A sensor mast stands on a 12 mm laminate hatch, and the screws that hold it need something to bite on below. From the mast's centre, x forward, eight M10 × 40 countersunk screws come down through an 8 mm flange and the hatch at (186, ±100), (50, ±182), (−150, ±184) and (−211, ±115) mm; from below, a 4 mm duct plate is held by six M6 × 16 screws at x = −130, −15 and 100, y = ±145. Ducts and a harness pass an opening from x = −165 to 130, 250 wide, and a beam crosses at x = 213. Mast and head weigh 55 kg, centred about 0.9 m up, and the boat may lie on its side; six are needed a year.

With the boat on her side the mast pulls with 55 × 9.81 × 0.9 = 490 N·m. The screws to port and starboard stand 290 mm apart on average, so that is about 1.7 kN, shared by four. The load is light, but laminate threads want depth.

The M10 screws reach 20 mm below the hatch, so I make the ring 25 mm thick: two diameters of thread, with 5 mm to spare. Tapping the ring also spares loose nuts that nobody could hold from above.

It is milled from phenolic laminate, as a laser would char a sheet 25 mm thick, and bonded to the hatch. The six-sided outline, 445 × 430 mm, leaves at least 22 mm from a screw's axis to the edge and ends 3 mm short of the beam. The opening matches the one above it. The duct plate's M6 threads lie 20 mm outside that opening, in solid material.

CAD program (FreeCAD, mm):

```python
"""Mast ring. Under the hatch"""

import FreeCAD as App
import Part
from FreeCAD import Vector

SLAB = 25
MAST_FOOT = (167, 138, 172, -192, 162)  # front, half width there, half width at the crease, back, half width there
FLANGE_W, MAST_OPENING = 38, (-165, 130, 250)  # the opening's back, front and width
MAST_HOLES = [(186, -100), (186, 100), (-211, -115), (-211, 115), (-150, -184), (-150, 184), (50, -182), (50, 182)]
DUCT_HOLES = [(x, y) for x in (-130, -15, 100) for y in (-145, 145)]


def holes(points, d):
    """Through holes along z."""
    return [Part.makeCylinder(d / 2, SLAB + 2, Vector(x, y, -1)) for x, y in points]


def outline(points, radius):
    """A polygon with rounded corners, SLAB thick."""
    corners = [Vector(x, y, 0) for x, y in points]
    slab = Part.Face(Part.makePolygon(corners + corners[:1])).extrude(Vector(0, 0, SLAB))
    upright = [e for e in slab.Edges if e.BoundBox.ZLength > SLAB / 2]
    return slab.makeFillet(radius, upright)


def both_sides(port):
    return [*port, *[(x, -y) for x, y in port[::-1] if y]]


def mast_opening():
    back, front, width = MAST_OPENING
    return outline(both_sides([(front, width / 2), (back, width / 2)]), 20)


def mast_plan(row, more, radius):
    nose, nose_half, half, back, back_half = row
    return outline(both_sides([(nose + more, nose_half + 0.8 * more), (0, half + more), (back - more, back_half + more)]), radius)


ring = mast_plan(MAST_FOOT, FLANGE_W + 5, 30)
ring = ring.cut(mast_opening())
ring = ring.cut(holes(MAST_HOLES, 10) + holes(DUCT_HOLES, 6))

result = ring
Part.show(result)
```
